Charging current enters a household robot through two metal faces behind openings in its rear skirt. Datum for one of them: centre of the screw hole in the top of its post, y outward, z up; mm.

- Post: 6.4 diameter at the top, with a pilot for a 2.9 screw.
- A ring terminal, 5.6 outside with a 3.2 hole, goes under the same screw.
- Skirt: inner face at y 7; opening 18 wide, from z 1.5 to 13.5.
- Spring blades on the station press inward at about z 7.5. The reversing robot pushes with about 17 N, so each contact takes 9 N.
- 24 V, 1.2 A, in damp air beside a wash tray.
- 200,000 a year.

A bent strip does the whole job: one leg under the screw, one leg facing the blades. At 200,000 a year it is pierced, blanked and bent from 0.6 mm brass, then nickel plated against the damp.

The upright leg stands at y 6, 1 mm behind the skirt, and is 13 mm high, 0.5 mm short of the opening's top. It is 12 mm wide, which leaves 3 mm to each side of the opening.

The push of 9 N at 7.5 mm bends a section of 12 × 0.6²/6 = 0.72 mm³, which gives 94 MPa. Cold-rolled strip stands that without taking a set. The inside bend radius equals the thickness, so the brass does not crack.

The foot runs 4.5 mm behind the hole, over the far edge of the post. The 3.2 mm hole clears the screw. Current density is only 1.2/7.2 = 0.17 A/mm².

The part in OpenSCAD (millimetres):

```openscad
// Charge contact.

$fn = 96;

CLEAR = 3.2;
CONTACT_SIZE = [12, 13];
CONTACT_T = 0.6;
CONTACT_FOOT = 6;
CONTACT_HEEL = 4.5;

eps = 0.01;

function arc(centre, radius, start, end, steps = $fn / 4) =
    [for (i = [0:steps])
        let (a = start + (end - start) * i / steps)
        centre + radius * [cos(a), sin(a)]];

// The bent strip, drawn in (y, z).
module profile() {
    height = CONTACT_SIZE[1];
    t = CONTACT_T;
    bend = [CONTACT_FOOT - 2 * t, 2 * t];

    polygon(concat(
        [[-CONTACT_HEEL, 0]],
        arc(bend, 2 * t, -90, 0),
        [[CONTACT_FOOT, height], [CONTACT_FOOT - t, height]],
        arc(bend, t, 0, -90),
        [[-CONTACT_HEEL, t]]
    ));
}

module contact() {
    difference() {
        rotate([90, 0, 90])
            linear_extrude(CONTACT_SIZE[0], center = true)
                profile();
        translate([0, 0, -eps])
            cylinder(d = CLEAR, h = CONTACT_T + 2 * eps);
    }
}

contact();
```
